- The front axle of a hand-pulled cart turns on this pin, 45 degrees each way.
- Heights are measured down from the top face of the upper of two steel plates that hold it. The plates lie at 0 to 4 mm and 16.5 to 20.5 mm, with 20.2 mm holes; the pin is welded to both.
- The axle's housing has two greased nylon bushes, 20.15 mm bore. Their outer flange faces are at 20.5 and 71.5 mm, and should have 0.5 to 2 mm of end play.
- Below them go a washer (17 mm bore, 30 mm outside, 3 mm thick) and a 4 mm split pin, which keep the axle on when the cart is lifted.
- Room above the top face: 4 mm.
- Worst load: 204 N m of bending, when one front wheel carries the whole front end.
- 30,000 a year, outdoors.

Bending settles the steel. A 20 mm pin has a section modulus of 785 mm³, so 204 N m gives 260 MPa. S235 would yield; S355 holds and still welds well.

The pin stands 3 mm proud of the upper plate, which gives the weld a shoulder and stays within the 4 mm of room. The 20 mm diameter runs down to 72.7 mm, 1.2 mm past the lower bush. There it steps to a 16 mm spigot, 13 mm long. The washer seats on this step, so the split pin cannot squeeze the bushes.

The 4 mm cross hole lies directly below the washer. Both the step and the end have 1 mm chamfers, which lead the pin into the bushes and the washer onto the spigot.

It is sawn from bright bar, whose surface serves as the running diameter. Only the spigot and chamfers are turned, and the hole is drilled last.

The part in FreeCAD (millimetres):

```python
"""Kingpin. z = 0 is its top end, 3 mm above the upper plate's top face; z points up."""

import FreeCAD as App
import Part
from FreeCAD import Vector

BED_Z = 345
RAIL_T = 2
BOX = 25
FLOOR_T = 2
MESH_Z = BED_Z - RAIL_T - FLOOR_T
UNDER_Z = MESH_Z - BOX
AXLE_D = 16
DRAW_Z = 275
PLATE_T = 4
PLATE_Z = UNDER_Z - PLATE_T
SPLIT_D, END_PLAY = 4, 1.2  # hole for ISO 1234 split pins
WASHERS = {6: (6.4, 12, 1.6), 8: (8.4, 16, 1.6), 16: (17, 30, 3)}  # ISO 7089: bore, outside, thickness
HOUSING = 30
HOUSING_L = 48
FLANGE_T = 1.5
HOUSING_Z = DRAW_Z + HOUSING / 2
PIVOT_Z = HOUSING_Z + FLANGE_T + PLATE_T
SUPPORT_H = PLATE_Z - PIVOT_Z
KING_D = 20
KING_PROUD = 3
KING_LEAD = 1
SPIGOT_L = 13
KING_SHOULDER = KING_PROUD + SUPPORT_H + PLATE_T + HOUSING_L + 2 * FLANGE_T + END_PLAY
KING_SPLIT = KING_SHOULDER + WASHERS[16][2] + SPLIT_D / 2
KING_L = KING_SHOULDER + SPIGOT_L

profile = Part.makePolygon([
    Vector(0, 0, 0),
    Vector(KING_D / 2, 0, 0),
    Vector(KING_D / 2, 0, -KING_SHOULDER + KING_LEAD),
    Vector(KING_D / 2 - KING_LEAD, 0, -KING_SHOULDER),
    Vector(AXLE_D / 2, 0, -KING_SHOULDER),
    Vector(AXLE_D / 2, 0, -KING_L + KING_LEAD),
    Vector(AXLE_D / 2 - KING_LEAD, 0, -KING_L),
    Vector(0, 0, -KING_L),
    Vector(0, 0, 0),
])
pin = Part.Face(profile).revolve(Vector(0, 0, 0), Vector(0, 0, 1), 360)
split_hole = Part.makeCylinder(
    SPLIT_D / 2, 2 * AXLE_D, Vector(-AXLE_D, 0, -KING_SPLIT), Vector(1, 0, 0)
)

result = pin.cut(split_hole)
Part.show(result)
```
